This is the body of a flat linear axis, used once upright and once level in each system: 240 a year. Put y at its middle and z at its back.

- Two rails, 15 wide, 13 high and 406 long, at y ±33.5 with their feet at z 10; M4 screws every 60 mm.
- Screw axis z 25. The nut's flange reaches down to z 5 within y ±13.3, its holder to z 5.5 within y ±13.5 and to z 11 out to y ±24.5.
- The carriage is 172 long where the buffers meet it and 102 wide; its runner blocks stand out another 6.2 at each end. It travels 210 and needs 13 for a buffer at each end. Its legs, 8 wide, rise at y ±33.5. Its plate passes at z 51.
- Dust strips, 12 wide, press upward at z 48 beside the legs. A separate cover closes the middle.
- End blocks: M5 at y ±47, z 6; M4 at y ±47, z 46; 4 mm pins at y ±37, z 5.
- Position switches at y ±24, read from the back.
- Screws into the back, with x from the middle toward the motor: M6 at y ±33.5, x -150 (bracket of the upright one), ±45 (plate that carries the level one) and 165 (signal distributor); M5 at y 33.5, x -90 (earth), 68, 83 and 98 (cable hanger and earth).
- 6 mm dowels in the back: pressed in at y -33.5, x -191 and -137, for the bracket; sliding at x -20, y -33.5 and x 20, y 33.5, for the plate.
- A grease nipple on the carriage, behind the side at +y: x 0, z 31 in the middle of the travel. It is reached through an 11 mm port.

A crash pulls one rail away from its seat with 8.3 kN.

The length follows from the travel: 210 + 172 + 2 × 13 = 408 mm. At 240 pieces that is about 98 m a year of one section, enough to justify a die, so it is extruded in 6063 and sawn.

The section is an open trough, 110 × 50 mm, so the carriage's legs can come out of the top. Lips 2 mm thick hold the dust strips down. Inside it is 104 wide.

Extruded faces aren't straight enough for rails. The floor comes out at z 11; both seats and the floor between them are milled to z 10 in one holding, which also gives the nut's holder 1 mm of room. One side has a shoulder for its rail; the other has 0.5 mm of room. The seats reach under the lips, so the cutter must undercut.

The rail screws thread into 10 mm of floor. Two T-slots in the back hold the switches. The pin holes in the ends are reamed from the rail seats, which puts the bearings in line.

CAD program (CadQuery, mm):

```python
"""Module profile."""

import math
import cadquery as cq

DRILL_POINT = 140
DOWEL, SMALL_DOWEL, PRESS = 6, 4, 0.02  # an m6 dowel slides in a hole reamed to its size, and is pressed into one this much smaller
REAM_LEAD = 0.3

PORT_D = 11
SLOT_W = 5.4
SLOT_LIP = 1.8
SLOT_DEPTH = 7

RAIL_W = 15
RAIL_PITCH = 60
RAIL_FLOAT = 0.5
RAIL_L, ROW, RAIL_SEAT = 406, 33.5, 10  # length, rails from the middle, height of the rail seat

MODULE_W = 110
MODULE_H = 50
MODULE_L = 408
MODULE_EDGE_R, MODULE_BAND, BAND_DEPTH = 2, (8, 42), 0.6
GAP_W, LIP_T = 10, 2  # the two slots, and the rails under them
MODULE_INSIDE, MODULE_FLOOR, TROUGH, BOSS_FOOT, BOSS_EDGE = 104, 11, (14.5, 4), 42.8, 43.3  # the carriage keeps 1 or more from every extruded face
SWITCH_SLOT, SWITCH_ROOM = 24, 7.4  # T-slots in the back
REAR_PORTS = [(-47, 6), (47, 6)]
FRONT_PORTS = [(-47, 46), (47, 46)]
END_PINS = (37, 5)  # pins that put the end blocks' bearings in line with the rails
ARM_BOLTS, ARM_PINS, BRACKET_BOLTS, HUB_BOX_X, HANGER_BOLTS, GREASE_Z = 45, 20, -150, 165, (68, 83, 98), 31  # holes in the back and the far side
COLUMN_PINS_X, COLUMN_EARTH_X = (-191, -137), -90
END_TAP_DEPTH, END_PIN_DEPTH = 16, 7
SLOT_WINDOW = (32, 8, 2.5)  # the lips are milled away, so that a switch comes out with the end blocks on: length, width, depth
MODULE_WINDOWS = [(132, -SWITCH_SLOT), (132, SWITCH_SLOT)]


def rail_stations():
    count = int(RAIL_L // RAIL_PITCH) + 1
    return [(k - (count - 1) / 2) * RAIL_PITCH for k in range(count)]


def both_rows(xs):
    return [(x, y) for x in xs for y in (-ROW, ROW)]


def t_slot(middle, room, mouth=SLOT_W, lip=SLOT_LIP, depth=SLOT_DEPTH):
    """The way round a T-slot, as (along the face, into it)."""
    half = [(mouth / 2, 0), (mouth / 2, lip), (room / 2, lip), (room / 2, depth)]
    return [(middle - a, b) for a, b in half] + [(middle + a, b) for a, b in reversed(half)]


def module_section():
    """The outline of the extrusion across y and z."""
    w, inside, lip = MODULE_W / 2, MODULE_INSIDE / 2, ROW + GAP_W / 2
    low, high = MODULE_BAND
    half = [
        *t_slot(SWITCH_SLOT, SWITCH_ROOM),
        (w, 0),
        (w, low),
        (w - BAND_DEPTH, low + BAND_DEPTH),
        (w - BAND_DEPTH, high - BAND_DEPTH),
        (w, high),
        (w, MODULE_H),
        (lip, MODULE_H),
        (lip, MODULE_H - LIP_T),
        (BOSS_EDGE, MODULE_H - LIP_T),
        (BOSS_EDGE, BOSS_FOOT),
        (inside, BOSS_FOOT),
        (inside, MODULE_FLOOR),
        (TROUGH[0] + MODULE_FLOOR - TROUGH[1], MODULE_FLOOR),
        TROUGH,
    ]
    return half + [(-y, z) for y, z in reversed(half)]


# the extrusion, with its screw ports and rounded corners
body = (
    cq.Workplane("YZ", origin=(-MODULE_L / 2, 0, 0))
    .polyline(module_section())
    .close()
    .pushPoints(REAR_PORTS)
    .circle(4.2 / 2)
    .pushPoints(FRONT_PORTS)
    .circle(3.3 / 2)
    .extrude(MODULE_L)
    .edges("|X")
    .edges("<Y or >Y")
    .edges("<Z or >Z")
    .fillet(MODULE_EDGE_R)
)

# seats of two size 15 rails
seats = (
    cq.Workplane("XY")
    .box(MODULE_L, 2 * ROW + RAIL_W + RAIL_FLOAT, MODULE_FLOOR - RAIL_SEAT, centered=(True, False, False))
    .translate((0, -ROW - RAIL_W / 2, RAIL_SEAT))
)
body = body.cut(seats)

# switch windows and tapped holes, from the back
body = (
    body.copyWorkplane(cq.Workplane("XY"))
    .pushPoints(MODULE_WINDOWS)
    .slot2D(SLOT_WINDOW[0], SLOT_WINDOW[1])
    .cutBlind(SLOT_WINDOW[2])
    .pushPoints(both_rows(rail_stations()))
    .circle(4 / 2)
    .cutBlind(RAIL_SEAT)
    .pushPoints(both_rows((BRACKET_BOLTS, -ARM_BOLTS, ARM_BOLTS, HUB_BOX_X)))
    .circle(6 / 2)
    .cutBlind(RAIL_SEAT)
    .pushPoints([(x, ROW) for x in (COLUMN_EARTH_X, *HANGER_BOLTS)])
    .circle(5 / 2)
    .cutBlind(RAIL_SEAT)
)

# dowel holes in the back; this workplane faces down, and its points are (y, x)
column_pin_d = DOWEL - PRESS
body = (
    body.copyWorkplane(cq.Workplane("YX"))
    .pushPoints([(-ROW, x) for x in COLUMN_PINS_X])
    .cskHole(column_pin_d, column_pin_d + 2 * REAM_LEAD, 90, depth=RAIL_SEAT)
    .copyWorkplane(cq.Workplane("YX"))
    .pushPoints([(-ROW, -ARM_PINS), (ROW, ARM_PINS)])
    .cskHole(DOWEL, DOWEL + 2 * REAM_LEAD, 90, depth=RAIL_SEAT)
)

# tapped ports and blind dowel holes in both ends
end_taps = (
    cq.Workplane("YZ", origin=(MODULE_L / 2, 0, 0))
    .pushPoints(REAR_PORTS)
    .circle(5 / 2)
    .extrude(-END_TAP_DEPTH)
    .pushPoints(FRONT_PORTS)
    .circle(4 / 2)
    .extrude(-END_TAP_DEPTH)
)
pin_r = SMALL_DOWEL / 2
core_r, core_depth = pin_r - 0.1, END_PIN_DEPTH + 0.5
tip = core_r / math.tan(math.radians(DRILL_POINT / 2))
end_pins = (
    cq.Workplane("XY", origin=(MODULE_L / 2, *END_PINS))
    .polyline([
        (0, 0),
        (0, pin_r + REAM_LEAD),
        (-REAM_LEAD, pin_r),
        (-END_PIN_DEPTH, pin_r),
        (-END_PIN_DEPTH, core_r),
        (-core_depth, core_r),
        (-core_depth - tip, 0),
    ])
    .close()
    .revolve(360, (0, 0, 0), (1, 0, 0))
    .mirror("XZ", union=True)
)
for holes in (end_taps, end_pins):
    body = body.cut(holes).cut(holes.mirror("YZ"))

# grease port in the far side
result = (
    body.copyWorkplane(cq.Workplane("XZ", origin=(0, MODULE_W / 2 - BAND_DEPTH, GREASE_Z)))
    .circle(PORT_D / 2)
    .cutBlind((MODULE_W - MODULE_INSIDE) / 2)
)
```
